Each side of a sliding sash hangs on a wire rope that passes over a pulley to a counterweight.

- Rope: 1.5 mm stainless wire. Its two strands hang 45 mm apart, centre to centre.
- Each strand carries 1.70 kg, so the axle carries 33 N.
- Axle: zinc-plated steel journal, 9.9 mm in diameter, with 8.4 mm between its collar and its retaining clip. The rope runs midway between the two.
- A fixed rope guard passes 25.8 mm from the axle's centre.
- Motion: 280 mm of rope each way, by hand, some dozens of times a day. Friction at the rope should stay under 2 N for each pulley.
- No lubricant, because the air nearby must stay clean.
- Two per cabinet, 2,000 a year.

Acetal runs dry on steel, so the pulley needs no bearing or grease. At 2,000 a year I turn it from bar rather than pay for a mould.

The strands' spacing fixes the rope's path at 22.5 mm radius, 30 rope diameters across, which is gentle on a 1.5 mm wire. The groove is 3 mm wide with a round bottom at 21.75 mm radius. The rim is 50 mm in diameter, so the groove is 3.25 mm deep, and the gap to the guard is 0.8 mm, too narrow for the rope to escape.

The width is 8 mm, with 0.4 mm of end play in all. The 10 mm bore has 0.1 mm of clearance on the journal. Bearing pressure is 33 / (9.9 x 8) = 0.4 MPa, which is low for acetal. With a friction coefficient of 0.2, the drag at the rope is 0.2 x 33 x 5 / 22.5 = 1.5 N.

The part in CadQuery (millimetres):

```python
"""Pulley."""

import cadquery as cq

ROPE_D = 1.5
ROPE_R = 22.5
PULLEY_D = 50
PULLEY_W = 8
PULLEY_BORE = 10
GROOVE_R = 1.5

groove = ROPE_R - ROPE_D / 2 + GROOVE_R
pulley = (
    cq.Workplane("XZ")
    .moveTo(PULLEY_BORE / 2, -PULLEY_W / 2)
    .lineTo(PULLEY_D / 2, -PULLEY_W / 2)
    .lineTo(PULLEY_D / 2, -GROOVE_R)
    .lineTo(groove, -GROOVE_R)
    .threePointArc((groove - GROOVE_R, 0), (groove, GROOVE_R))
    .lineTo(PULLEY_D / 2, GROOVE_R)
    .lineTo(PULLEY_D / 2, PULLEY_W / 2)
    .lineTo(PULLEY_BORE / 2, PULLEY_W / 2)
    .close()
    .revolve(360, (0, 0, 0), (0, 1, 0))
)

result = pulley
```
